- Lies between a drone's battery and the tray above it, so that the pack is cushioned and does not slide under its straps.
- Datum: the tray's underside, x = 0 on the midline, y toward the tail.
- Tray: y = -57 to 47, 76 mm wide. It has two windows, 32 mm wide and 22 mm long, on the midline at y = -23 and y = 13.
- Battery: 480 g, 54 mm wide with 3 mm rounded edges, y = -70 to 58. Two straps pull it up against the tray.
- Two screw heads stand down from the tray at x = ±18, y = 40: 5.7 mm across, 1.65 mm high. They must stay reachable with the battery off.
- A bracket's foot, 3 mm thick, covers the tray's front up to y = -45. The battery may not rest on it.
- 50 a year.

The bracket's foot sets the thickness. It stands 3 mm down, so I use 4 mm foam, which leaves 1 mm before a tightened strap could bring the pack onto it. Two straps pulled hand-tight, to some 20 N each, press the pack up with 2 x 2 x 20 = 80 N. Without the windows and the screw holes, 2890 mm² of foam has tray behind it, so it bears 28 kPa. A soft open-cell foam would give more than the 1 mm. The sheet is therefore closed-cell polyethylene foam of 45 kg/m³, which takes about 50 kPa to lose a quarter of its thickness.

The width is 48 mm, the flat part of the battery's face between its rounded edges. Lengthwise the pad runs from y = -44, just behind the foot, to y = 46, just inside the tray's rear edge: 90 mm.

Two holes of 6.4 mm leave the screw heads free, so the tray comes off without peeling the pad. The pad is stuck to the tray and stays there when the pack is changed.

For 50 a year a cutting die is not worth having. The outline is laser-cut from foam sheet.

The model, in CadQuery:

```python
"""Battery pad. Origin in the middle of its lower face, which lies on the battery: at y = 1, 4 mm below the tray's underside. z points up to the tray."""

import cadquery as cq

BRIDGE_PITCH = 36
BRIDGE_Y = (-50, 40, 118)  # rows of screws: the first two hold the tray, and the pad has holes for the second only
BATTERY_PAD, BATTERY_PAD_Y = (48, 90, 4), 1
TRAY_HOLES = [(side * BRIDGE_PITCH / 2, y) for y in BRIDGE_Y[:2] for side in (1, -1)]


def pad(width, length, thickness, *holes):
    """Each hole leaves a screw's head free."""
    return (
        cq.Workplane("XY")
        .box(width, length, thickness, centered=(True, True, False))
        .edges("|Z")
        .fillet(1)
        .cut(cq.Workplane("XY").pushPoints(holes).circle(3.2).extrude(thickness))
    )


result = pad(*BATTERY_PAD, *[(x, y - BATTERY_PAD_Y) for x, y in TRAY_HOLES[2:]])
```
